A short aluminium bracket sticks out from the side of a field robot, 0.6 m above the ground, and its sawn end needs a cover so that pickers don't scratch themselves. The end is 30 × 60 mm with 2 mm corners, and has a hollow in the middle, 25.6 mm wide and 18 mm high, with stepped sides. Two cap screws stand on the end face, 15 mm either side of the middle along its length; their heads are 10 mm across and 6 mm high, and must stay within reach of a key. The cover carries no load beyond knocks, and sees sun, rain and fruit juice. Sixty a year are wanted.

The screw heads set the thickness. At 6 mm the cover ends level with them, so nothing protrudes, and two 11 mm holes leave the key a way in without taking the cover off.

The outline follows the bracket's end, and the outer rim has a 0.8 mm chamfer where hands brush past. A peg 5 mm long, shaped like the hollow but 0.2 mm smaller all round, keeps the cover from turning and gives adhesive something to hold. Its tip is chamfered by 0.6 mm to find its way in.

Sixty a year is far too few for a mould, and the stepped peg would be slow to mill. Sintered PA12 makes both shapes in one go, stands up to knocks, and can be dyed black.

The part in FreeCAD (millimetres):

```python
"""Stub cap."""

import FreeCAD as App
import Part
from FreeCAD import Vector

profile_w, profile_h = 30, 60
slot_pitch = 30
hollow_shape = [(3.9, 9), (8.4, 4.5), (12.8, 4.5)]
stub_cap = 6


def outline(points):
    """A closed outline."""
    corners = [Vector(x, y, 0) for x, y in points]
    return Part.Face(Part.makePolygon(corners + corners[:1]))


def flipped(points):
    return [(-x, y) for x, y in reversed(points)]


def both_sides(half):
    """The right half of an outline, and its mirror image."""
    return half + flipped([p for p in half if p[0]])


def profile_hollow(play=0):
    return outline(both_sides([(x - play, s * (y - play)) for s in (-1, 1) for x, y in hollow_shape[::-s]]))


cores = [(0, s * slot_pitch / 2) for s in (-1, 1)]

cap = Part.makeBox(profile_w, profile_h, stub_cap, Vector(-profile_w / 2, -profile_h / 2, 0))
cap = cap.makeFillet(2, [e for e in cap.Edges if e.BoundBox.ZLength > stub_cap / 2])
cap = cap.makeChamfer(0.8, [e for e in cap.Edges if e.CenterOfMass.z > stub_cap - 0.01])

plug = profile_hollow(0.2).extrude(Vector(0, 0, -5))
plug = plug.makeChamfer(0.6, [e for e in plug.Edges if e.CenterOfMass.z < -5 + 0.01])
cap = cap.fuse(plug).removeSplitter()

for x, y in cores:
    cap = cap.cut(Part.makeCylinder(11 / 2, stub_cap, Vector(x, y, 0)))

result = cap
Part.show(result)
```
